In each joint of a space robot arm, a floating ring gear hangs by its outer teeth in a fixed, toothed coupling. Something must keep it from dropping out below.

Taking the coupling's lower face as datum:
- the coupling is 204 mm across, and six M6 screws on a 175 mm circle hold it to the housing from below;
- three 6 mm dowels lie on the same circle, between the screws, and must not work out;
- the ring gear is 155 mm across its tooth roots and 164 over the tips, and should be able to drop by 0.2 mm and no more;
- planets turn inside a 140 mm circle, flush with the datum;
- a plate turns 14 mm below it.

The gears give no thrust. On the ground about 3 kg of rings rest on the part. Seven are needed a year.

With no thrust and only 3 kg to hold, a flat ring is enough. I cut it by laser from 1.9 mm stainless 304. It needs no machining, because the coupling's own face sets the 0.2 mm of float.

The screws that hold the coupling go through it as well, in six 6.6 mm holes, so it adds no fastener. Their 6 mm heads and the ring take 7.9 of the 14 mm below.

The 147 mm bore is a compromise. It laps 4 mm under the body of the ring gear and 8.5 mm under its tooth tips, and still passes the planets with 3.5 mm to spare. The outside is 196 mm, a little inside the coupling. There are no holes over the dowels, so the plate shuts them in.

The part in build123d (millimetres):

```python
"""Ring retainer. z = 0 is its lower face; its upper face, at z = 1.9, lies against the coupling's lower face."""

from collections import namedtuple
from functools import cache
from build123d import *

Thread = namedtuple("Thread", "pitch clearance counterbore head key")
M = {4: Thread(0.7, 4.5, 8, 7, 3), 5: Thread(0.8, 5.5, 9.5, 8.5, 4), 6: Thread(1, 6.6, 11, 10, 5), 8: Thread(1.25, 9, 15, 13, 6), 10: Thread(1.5, 11, 18, 16, 8)}
RING_D = 153
COUPLING_D = 204
RETAINER_T = 1.9
COUPLING_SCREWS = (87.5, 6, 0)


def angles(pattern):
    return [pattern[2] + 360 * k / pattern[1] for k in range(pattern[1])]


def circle(pattern, z=0):
    """The places of a bolt circle (radius, count, first angle), each with its x pointing outward."""
    return [Rot(0, 0, angle) * Pos(pattern[0], 0, z) for angle in angles(pattern)]


@cache
def make_ring_retainer():
    with BuildPart() as retainer:
        with BuildSketch():
            Circle(COUPLING_D / 2 - 4)
            Circle(RING_D / 2 - 3, mode=Mode.SUBTRACT)
            with Locations(*circle(COUPLING_SCREWS)):
                Circle(M[6].clearance / 2, mode=Mode.SUBTRACT)
        extrude(amount=RETAINER_T)
    return retainer.part


result = make_ring_retainer()
```
